Design the lower half of the camera case of a toy quadcopter. It also holds the lens that looks straight down. Datum: the front lens's tilt axis; y to the tail, z up; mm.
- The upper half joins at z = 0: 40 wide, rear at y = 67.5, with two round cheeks of radius 11.9 in front, 18.2 apart. The halves must line up by themselves.
- The upper half has pilots for 1.4 x 5 screws at (±12.4, 18) and (±12.4, 46). Between the halves lies a 0.6 video board, underside at z = -2.4.
- The down lens sits in a bezel 14.4 across and 5.6 long, with a square flange of 15 x 15 x 1.05 at its inner end. It goes in from inside at y = 39, must not turn, and is pressed down by foam under the board. Its rim should not be what the case stands on.
- The front lens turns on 6 mm trunnions with rubber rings 6 x 1 at x = ±10.75. It tilts from level to 45° down. On each side a 2 mm pin, 7 from the axis and reaching x = ±10.3, swings behind the axis from z = -2.7 to 2.7; this half stops it at level, the upper half at 45°.
- The front lens's ribbon, 6 wide, comes in through the front wall at x = 0. A lead's plug, 6.75 long in y and from z = -1.8 to 1.4, enters through the side wall at x = -20, y = 31.
- Painted silver. 100,000 a year.

The board's height and the bezel settle the depth. I put the floor's inner face at z = -5.9, 1.1 mm thick, so the bezel's rim ends at -11.5. Two hollow fins along the underside reach -11.6, and the cheeks -11.9, so the case stands on those and not on the lens.

The bezel drops through a 14.5 mm hole, and two ribs beside its flange keep it from turning. The case is moulded in ABS, which takes the paint, with 1 mm walls. The floor is slightly thicker because the fins fill through it, and their roots are rounded with 0.5 mm.

Four wells from below sink the screw heads and end at the board's underside, so board and halves are clamped together, with 1.2 mm of plastic under each head. Four ribs rise 1 mm above the seam and locate the upper half sideways; lengthwise the trunnions do so, since both halves close on them with 0.2 mm of play. The two ribs at y = 22 run on down into the fins' hollows until they meet the outer walls there, at about z = -8.9. If they ended at the floor, they would overhang the hollows by 0.8 mm, which a mould that opens straight can't release. The cheeks carry half of each trunnion's 6.2 mm bearing, and small ribs round the ring, cut to 7.6 mm across, squeeze it by 0.2 mm.

CAD program (build123d, mm):

```python
"""Camera bottom."""

import functools
import math
from build123d import *

ABS_WALL, HEAD_WALL = 1.0, 1.05  # the case's walls; the thickness of the bezel's flange
DRAFT, BORE_DRAFT, WINDOW_DRAFT = 1.0, 0.6, 4  # windows at a seam lean further, since steel shuts on steel there
INSIDE_R = 0.5  # corners between the walls of the ABS pieces
SMALL_SCREW = dict(d=1.4, length=5, pilot=1.1, clear=1.6, boss=3.0, well=3.0)
SEAT = 1.2  # plastic under a screw's head
CASE_W, CASE_REAR, CASE_Z, BARREL_R, CHEEK_X, CASE_FRONT = 40, 67.5, (-7, 9), 11.9, 9.1, 12.4
CASE_EDGE = 1.8
CASE_FLOOR = CASE_Z[0] + 1.1  # a little thicker than the walls, since it feeds the fins
CASE_SCREWS = [(x, y) for x in (-12.4, 12.4) for y in (18, 46)]
FIN_Y, FIN_ROOT_X, FIN_X, FIN_Z, FIN_NOTCHES, FIN_PITCH = (11.5, 59), (14.2, 18.9), (14.9, 17.9), -11.6, 5, 7
TILT = 45
TRUNNION_D, TRUNNION_X, RING_X, RING_CORD, RING_SQUEEZE = 6, 12.6, 10.75, 1.0, 0.2
STOP_R = 7
STOP_D = 2
BEZEL_D = 14.4
BEZEL_FLANGE = 15
DOWN_LENS_Y = 39
VIDEO_Z = -2.4
VIDEO_T = 0.6
VIDEO_SOCKET_AT, PLUG_WINDOW = (-13.9, 31), (7.5, 4)  # the lead plugs in from outside


def taper(d, z0, z1, draft=BORE_DRAFT):
    """A drafted pin along z: d across at z0, wider toward z1 (narrower, if the draft is negative)."""
    foot, length = Plane((0, 0, z0), z_dir=(0, 0, z1 - z0)), abs(z1 - z0)
    return Solid.make_cone(d / 2, d / 2 + length * math.tan(math.radians(draft)), length, foot) if draft else Solid.make_cylinder(d / 2, length, foot)


def block(xs, ys, z0, z1, draft=0.0):
    """A block between two x and two y at z0, which widens toward z1 by its draft."""
    more = abs(z1 - z0) * math.tan(math.radians(draft))
    ring = lambda z, e: Wire.make_polygon([(min(xs) - e, min(ys) - e, z), (max(xs) + e, min(ys) - e, z), (max(xs) + e, max(ys) + e, z), (min(xs) - e, max(ys) + e, z)])
    if not draft:
        return Solid.make_box(abs(xs[1] - xs[0]), abs(ys[1] - ys[0]), abs(z1 - z0), Plane((min(xs), min(ys), min(z0, z1))))
    return Solid.make_loft([ring(z0, 0), ring(z1, more)], ruled=True)


def across(width, middle=0.0):
    return middle - width / 2, middle + width / 2


def side_of(side, a, b):
    return side * a, side * b


def at_each(points, solid):
    return [Pos(*point) * solid for point in points]


def case_plan(wall):
    """The camera's case seen from above, drafted both ways from z = 0."""
    half, cheek, front, rear, r = CASE_W / 2 - wall, CHEEK_X + wall, CASE_FRONT + wall, CASE_REAR - wall, BARREL_R - wall
    with BuildPart() as plan:
        with BuildSketch() as outline:
            Polygon((-half, -r - 2), (-cheek, -r - 2), (-cheek, front), (cheek, front), (cheek, -r - 2), (half, -r - 2), (half, rear), (-half, rear), align=None)
            fillet(outline.vertices().group_by(Axis.Y)[-1], 3 - wall)
        extrude(amount=BARREL_R + 1, both=True, taper=DRAFT)
    return plan.part


@functools.cache
def case_body(wall=0.0):
    """The camera's case: two round cheeks and the box behind them."""
    half, rear, r = CASE_W / 2 - wall, CASE_REAR - wall, BARREL_R - wall
    with BuildPart() as body:
        with BuildSketch(Plane.YZ):
            Circle(r)
            with Locations((0, CASE_Z[0] + wall)):
                Rectangle(rear + 2, CASE_Z[1] - CASE_Z[0] - 2 * wall, align=(Align.MIN, Align.MIN))
        extrude(amount=CASE_W, both=True)
        add(case_plan(wall), mode=Mode.INTERSECT)
        rims = body.edges().filter_by(lambda e: abs(e.center().X) > half - 0.5 and abs(e.center().Z) > 1 and e.center().Y < r and e.geom_type != GeomType.LINE)
        fillet(rims, CASE_EDGE - wall)
    return body.part


@functools.cache
def case_room():
    """The hollow of the case, rounded where its walls meet."""
    with BuildPart() as cheeks:
        Cylinder(BARREL_R - ABS_WALL, CASE_W, rotation=(0, 90, 0))
        add(case_plan(ABS_WALL), mode=Mode.INTERSECT)
        fillet(cheeks.edges().filter_by(lambda e: abs(e.center().Z) > 1 and e.geom_type != GeomType.LINE), CASE_EDGE - ABS_WALL)
    with BuildPart() as room:
        add(block(across(CASE_W), (0, CASE_REAR), CASE_FLOOR, CASE_Z[1] - ABS_WALL))
        add(case_plan(ABS_WALL), mode=Mode.INTERSECT)
        fillet(room.faces().filter_by(Plane.XY).edges().filter_by(lambda e: e.center().Y > 1), INSIDE_R)
        add(cheeks.part)
    return room.part


def along_x(solid):
    return Rot(0, 90, 0) * solid


def case_notches(way):
    """Openings at the case's seam: the trunnions' saddles with their ring grooves, the slot whose ends stop the tilt, and ways for ribbon and plug."""
    stop = STOP_R * math.sin(math.radians(TILT / 2)) + STOP_D / 2
    groove = TRUNNION_D + 2 * (RING_CORD - RING_SQUEEZE)
    return [along_x(taper(TRUNNION_D + 0.2, -TRUNNION_X - 1, TRUNNION_X + 1, 0)), *[along_x(taper(groove, *across(1.5, s * RING_X), 0)) for s in (-1, 1)],
            block(across(2 * RING_X), (STOP_R - 2, STOP_R + 1.5), -way * 0.1, way * stop, -WINDOW_DRAFT),
            block(across(8.5), across(4, CASE_FRONT), -way * 0.1, way * 5.5, -WINDOW_DRAFT),
            block(across(3, -CASE_W / 2), across(PLUG_WINDOW[0], VIDEO_SOCKET_AT[1]), -way * 0.1, way * PLUG_WINDOW[1] / 2, -WINDOW_DRAFT)]


def case_half(way):
    """What the two halves share. way: 1 the upper, -1 the lower."""
    with BuildPart() as inside:
        add([block(across(ABS_WALL, s * (TRUNNION_X - 0.6)), across(9.4), 0, way * BARREL_R, BORE_DRAFT) for s in (-1, 1)])  # saddles
        add([block(side_of(s, CHEEK_X + 0.4, TRUNNION_X - 0.6), across(ABS_WALL, y), way * 2, way * BARREL_R, BORE_DRAFT) for s in (-1, 1) for y in (-2, 2)])  # ribs that squeeze the rings
        add(at_each(CASE_SCREWS, taper(SMALL_SCREW["boss"], VIDEO_Z + VIDEO_T, BARREL_R)) if way > 0 else at_each(CASE_SCREWS, taper(SMALL_SCREW["well"] + 2 * ABS_WALL, VIDEO_Z, -BARREL_R)))
        if way < 0:  # ribs that stand above the seam and locate the top
            add([block(side_of(s, CASE_W / 2 - 2.8, CASE_W / 2 - ABS_WALL - 0.15), across(ABS_WALL, y), 1, -BARREL_R, 0.5) for s in (-1, 1) for y in (22, 58)])
            add([block(side_of(s, CASE_W / 2 - 2, CASE_W / 2), across(ABS_WALL + 0.2, y), -0.3, -BARREL_R, 0.5) for s in (-1, 1) for y in (22, 58)])
        add(case_body(ABS_WALL / 2), mode=Mode.INTERSECT)
    with BuildPart() as half:
        add(case_body())
        add(case_room(), mode=Mode.SUBTRACT)
        split(bisect_by=Plane.XY, keep=Keep.TOP if way > 0 else Keep.BOTTOM)
        add(inside.part)
        add(case_notches(way), mode=Mode.SUBTRACT)
    return half.part


def fins(wall=0.0):
    """The two fins under the case; with wall, their hollows, which stay clear of the screw wells."""
    ring = lambda z, xs, less: Wire.make_polygon([(xs[0] + wall, FIN_Y[0] + less, z), (xs[1] - wall, FIN_Y[0] + less, z), (xs[1] - wall, FIN_Y[1] - less, z), (xs[0] + wall, FIN_Y[1] - less, z)])
    if wall:
        fin = Solid.make_loft([ring(CASE_Z[0] + 1.2, FIN_ROOT_X, 2), ring(FIN_Z + 1.1 + wall, FIN_X, 3.5)], ruled=True)
        fin = fin.fillet(INSIDE_R, [edge for edge in fin.edges() if edge.center().Z < CASE_Z[0]])
        fin -= block((CASE_W / 2 - 2.85, CASE_W / 2), across(ABS_WALL + 0.1, 22), 1, -BARREL_R, 0.5)  # the front locating rib's foot, a little wider than the rib, runs on down to the outer wall
    else:
        fin = Solid.make_loft([ring(CASE_Z[0] + 0.4, FIN_ROOT_X, 0), ring(FIN_Z, FIN_X, 2.5)], ruled=True)
        fin = fin.fillet(0.7, fin.edges().group_by(Axis.Z)[0].filter_by(Axis.Y))
        fin -= [block((FIN_ROOT_X[0], CASE_W), across(2.4, FIN_Y[0] + 8 + k * FIN_PITCH), FIN_Z + 1.1, FIN_Z - 1, 5) for k in range(FIN_NOTCHES)]
    return [fin, fin.mirror(Plane.YZ)]


screw, floor = SMALL_SCREW, CASE_FLOOR
with BuildPart() as bottom:
    add(case_half(-1))
    add(fins())
    underside = bottom.faces().filter_by(Plane.XY).filter_by(lambda f: abs(f.center().Z - CASE_Z[0]) < 0.01)[0]
    fillet([edge for root in underside.inner_wires() for edge in root.edges()], INSIDE_R)  # the fins' roots
    add(fins(ABS_WALL), mode=Mode.SUBTRACT)
    # Two ribs keep the lower bezel's square flange from turning
    add([block(across(ABS_WALL, s * (BEZEL_FLANGE + ABS_WALL + 0.15) / 2), across(BEZEL_FLANGE - 4, DOWN_LENS_Y), floor + HEAD_WALL, floor - 0.2, DRAFT) for s in (-1, 1)])
    add(Pos(0, DOWN_LENS_Y) * taper(BEZEL_D + 0.1, CASE_Z[0] - 1, CASE_Z[0] + 2, 0), mode=Mode.SUBTRACT)
    add(at_each(CASE_SCREWS, taper(screw["well"], VIDEO_Z - SEAT, -BARREL_R) + taper(screw["clear"], 0, VIDEO_Z - 2, 0)), mode=Mode.SUBTRACT)

result = bottom.part
```
